Design the winding of one stator tooth in a 400 W servo motor. Four such coils in series make a phase, in star.

- The amplifier gives 2.7 A for 1.27 N m, and 200 V between phases, which the back EMF at 6000 rpm must not exceed
- Each turn links 0.275 mWb with warm magnets and 0.292 mWb with cold ones; winding factor 0.933; five pole pairs
- Datum: motor axis, middle of the stack. The insulated tooth is 4.65 wide and 44 long over its end saddles, whose edges have a radius of 0.5
- Wire room: radius 18.575 to 24.625; sideways to 0.18 short of planes 15° either side of the tooth's centreline
- Both ends go to 0.6 mm pins at one end of the stack, at radius 25.55, 2 either side of the centreline. The coil's outer support, at radius 24.8 to 25.8, has a slot 1.6 wide on the centreline for the start of the wire
- Epoxy is cast round it and carries the heat away
- 1.2 million a year

The torque constant is 4 x N x 0.933 x 0.275 mWb x 5 x 3/√2, or 0.0109 N m/A for each turn on the tooth. The current limit asks for at least 44 turns and the voltage limit allows 50 with warm magnets, but only 47 with cold ones. I take 47.

Copper wire of 0.5, 0.54 over its enamel, is wound under tension straight onto the tooth. At a pitch of 0.55, eleven turns fill the 6.05 of depth exactly. Then come three layers of ten and a last one of six. That fifth layer can't run down to the bore, where the slot is too narrow for it, so it stays near the yoke.

The wire steps sideways and climbs only at the end away from the pins, so it lies straight in the slots and packs tightly. It starts beside the yoke, close to its pin, and the finish comes back over the coil to the other one. At 2.5 A the copper carries 12.7 A/mm², which relies on the epoxy for cooling.

The part in CadQuery (millimetres):

```python
"""Coil. Layer-wound tooth coil, drawn over its enamel. Origin on the motor's axis, in the middle of the stack; the tooth lies along +x, and +z is to the front, away from the pins. Of the two turns round each terminal pin one is drawn"""

import cadquery as cq
from math import cos, radians, sin, tan

STACK = 40
TOOTH_W = 4.4
TOOTH_ROOT = 18.45
LINER_T = 0.125
LINER_OVER = 1.5
SADDLE_R = 0.5
SADDLE_H = LINER_OVER + SADDLE_R
TERMINAL_AT = (25.55, 2)
TERMINAL_D = 0.6
ENAMELLED = 0.54
WIRE_PITCH = 0.55
LAYERS = [(10, 0), (1, 10), (9, 0), (1, 10), (9, 4)]  # first and last turn, in wires from the root
COIL_ROOT, COIL_SIDE = TOOTH_ROOT + LINER_T, TOOTH_W / 2 + LINER_T


def turned(point, angle):
    a = radians(angle)
    return point[0] * cos(a) - point[1] * sin(a), point[0] * sin(a) + point[1] * cos(a)


TERMINALS = [(TERMINAL_AT[0], side * TERMINAL_AT[1]) for side in (-1, 1)]  # start and finish of the coil


def bent_wire(points, d, radii):
    points = [cq.Vector(*point) for point in points]
    edges, at = [], points[0]
    for before, corner, after, radius in zip(points, points[1:], points[2:], radii):
        back, ahead = (before - corner).normalized(), (after - corner).normalized()
        length = radius / tan(back.getAngle(ahead) / 2)  # from the corner to the ends of its bend
        start, end = corner + back * length, corner + ahead * length
        edges += [cq.Edge.makeLine(at, start), cq.Edge.makeTangentArc(start, back * -1, end)]
        at = end
    edges.append(cq.Edge.makeLine(at, points[-1]))
    path = cq.Wire.assembleEdges(edges)
    plane = cq.Plane(origin=points[0], normal=points[1] - points[0])
    return cq.Workplane(plane).circle(d / 2).sweep(path, transition="transformed")


def wire_place(k):
    return COIL_ROOT + (k + 0.5) * WIRE_PITCH


LEAD_H, HOOK = SADDLE_H + (len(LAYERS) + 0.5) * WIRE_PITCH, (TERMINAL_D + ENAMELLED) / 2 + 0.01
FINISH_X = wire_place(LAYERS[-1][1] - 1)


def coil_path():
    """The wire's corners, and the radius of each. It steps along the tooth and climbs a layer at the front end, so that it lies straight in the slots."""
    side, end, lead = COIL_SIDE - SADDLE_R, STACK / 2 + SADDLE_H - SADDLE_R, -STACK / 2 - LEAD_H
    (pin, start), (_, finish) = TERMINALS
    places = []
    for layer, (first, last) in enumerate(LAYERS):
        way = 1 if last > first else -1
        places += [(wire_place(k), SADDLE_R + (layer + 0.5) * WIRE_PITCH) for k in range(first, last + way, way)]
    entry = -end - places[0][1]
    path = [(point, WIRE_PITCH) for point in (
        (pin, start + HOOK, lead), (pin - HOOK - 0.1, start + HOOK, lead), (pin - HOOK - 0.1, start - HOOK, lead), (pin + HOOK, start - HOOK, lead),
        (pin + HOOK, 0, lead), (pin + HOOK, 0, entry), (places[0][0], 0, entry))]
    for (x, r), (next_x, next_r) in zip(places, [*places[1:], (FINISH_X, places[-1][1])]):
        middle = (x + next_x) / 2
        path.append(((x, -side - r, -end - r), r))
        path += step_over((x, -side - r, end + next_r), r, middle)
        path += step_over((next_x, side + next_r, end + next_r), next_r, middle)
        path.append(((next_x, side + next_r, -end - next_r), next_r))
    path[-1] = ((FINISH_X, side + next_r, lead), next_r - WIRE_PITCH)
    return path + [((x, y, lead), WIRE_PITCH) for x, y in (
        (FINISH_X, finish - HOOK), (pin + HOOK, finish - HOOK), (pin + HOOK, finish + HOOK), (pin - HOOK, finish + HOOK), (pin - HOOK, finish))]


def step_over(corner, radius, middle):
    """A corner of the front end, in which the wire moves half a step along the tooth: three bends round the saddle's edge."""
    x, y, z = corner
    way = 1 if y > 0 else -1
    bends = ((x, 5, 5, 0.5), ((x + middle) / 2, 45, 35, 0.97), (middle, 85, 5, 0.5))  # place, angle, half the bend, share of the radius
    return [((place, y + way * (u - radius), z + v - radius), share * radius)
            for place, angle, half, share in bends[::-way] for u, v in [turned((radius / cos(radians(half)), 0), angle)]]


points, radii = zip(*coil_path())

result = bent_wire(points, ENAMELLED, radii[1:-1])
```
